Three insulating tubes drive a robot's wrist. Each needs a metal end that joins it to its gearbox.

Put the datum at the tube's end face. The tube is laminate, bore 28, outside 42, with a 5 mm cross hole 24 mm in from that face. From the other side comes the gearbox shaft: 14 mm in diameter, ending 2 mm short of the datum, with a 5 mm key, 18 mm long, that stops 2 mm short of the shaft's end. The gearbox's nose begins 26 mm from the datum.

Torque is 25 Nm steady and 46 Nm at peaks, reversing. The joint to the shaft must have no play, but must come apart for a gearbox change. The whole assembly slides through a 45 mm hole. We need 300 a year.

The joint is permanent on one side and removable on the other, so the part has two halves, turned in one piece from 42CrMo4.

The shank goes 36 mm into the tube. At 27.88 mm it leaves 0.06 all round for adhesive. A 5 mm cross hole takes a pin as a second path: at 46 Nm the pin sees 1,650 N at each side, or 84 MPa in shear, even if the bond does nothing. The shank is bored to 20 mm, since the shaft never gets that far.

The collar is 32 mm across and 22 long, and butts against the tube's end. It stops 4 mm short of the gearbox's nose and grips 20 mm of shaft. Over the keyway 6.7 mm of steel remains. Two M5 set screws, one on the key and one at 90°, keep the coupling from sliding and let the shaft go again. They don't take out the play: at 4 kN each and a friction of 0.15 they hold about 16 Nm, so at 25 Nm and more a key rocks in a plain 5 mm keyway, by up to 0.2° if it is 0.03 mm under size. The keyway is therefore 4.98 mm wide, with the limits of P9, 4.958 to 4.988 mm. Each key is picked to be tight in the shaft and no narrower than the keyway, then stoned, only where it stands out of the shaft, to a light press fit. For a gearbox change the screws are slackened, and a forked wedge in the 4 mm gap at the nose pushes the coupling off.

CAD program (FreeCAD, mm):

```python
"""Shaft coupling."""

import FreeCAD as App
import Part
from FreeCAD import Vector

X, Y, Z = Vector(1, 0, 0), Vector(0, 1, 0), Vector(0, 0, 1)
LEAD_IN = 0.5
BOND = 0.06  # gap for retaining compound
KEY_FIT = 0.02  # off a keyway's width, for a key without play: P9, 4.958 to 4.988 for a 5 mm key
KEY_RISE = {4: 1.5, 5: 2, 6: 2.5, 8: 3}  # DIN 6885: how far a key of this width stands out of its shaft


def chamfered(profile):
    """A turned profile (r, z), counter-clockwise, with a lead-in at each square outside corner."""
    points = []
    for k, point in enumerate(profile):
        corner = Vector(*point, 0)
        a, b = Vector(*profile[k - 1], 0) - corner, Vector(*profile[(k + 1) % len(profile)], 0) - corner
        if point[0] > 0 and abs(a.dot(b)) < 1e-6 and a.cross(b).z < 0 and min(a.Length, b.Length) >= 1.4:
            for way in (a, b):
                p = corner + way * (LEAD_IN / way.Length)
                points.append((p.x, p.y))
        else:
            points.append(point)
    return points


def turned(profile):
    points = [Vector(r, 0, z) for r, z in chamfered(profile)]
    section = Part.Face(Part.makePolygon(points + points[:1]))
    return section.revolve(Vector(0, 0, 0), Z, 360)


def keyway_top(bore, width):
    return bore / 2 + KEY_RISE[width] + 0.3


def keyway(bore, width, z0, z1):
    w = width - KEY_FIT
    return Part.makeBox(keyway_top(bore, width), w, z1 - z0, Vector(0, -w / 2, z0))


GEARBOX_SHAFT = (14, 40)
SHAFT_TUBE = (42, 28)  # insulating drive shaft: outside, bore
SHAFT_PIN = (5, 24)  # diameter, distance from each end
PLUG_R, PLUG_LENGTH = (SHAFT_TUBE[1] - 2 * BOND) / 2, 36
PLUG_SHANK = ((16, 0), (PLUG_R, 0), (PLUG_R, PLUG_LENGTH), (10, PLUG_LENGTH), (10, 0))
COUPLING = ((7, -22), (16, -22), *PLUG_SHANK, (7, 0))
SCREW_SIZE, SCREW_LENGTH = 5, 8  # ISO4026
COUPLING_SCREWS = ((KEY_RISE[5], X), (0, Y))  # on the key and on the shaft


def screw_hole(rise, direction):
    """A hole through the round wall, from inside outward."""
    r = GEARBOX_SHAFT[0] / 2 + rise + 8
    start = Vector(0, 0, -10) + direction * (r - SCREW_LENGTH - 1)
    return Part.makeCylinder(SCREW_SIZE / 2, SCREW_LENGTH + 3, start, direction)


def cross_hole(z):
    return Part.makeCylinder(SHAFT_PIN[0] / 2, 2 * SHAFT_TUBE[0], Vector(0, -SHAFT_TUBE[0], z), Y)


coupling = turned(COUPLING)
coupling = coupling.cut(keyway(GEARBOX_SHAFT[0], 5, COUPLING[0][1], 0))
for rise, direction in COUPLING_SCREWS:
    coupling = coupling.cut(screw_hole(rise, direction))
coupling = coupling.cut(cross_hole(SHAFT_PIN[1]))

result = coupling
Part.show(result)
```
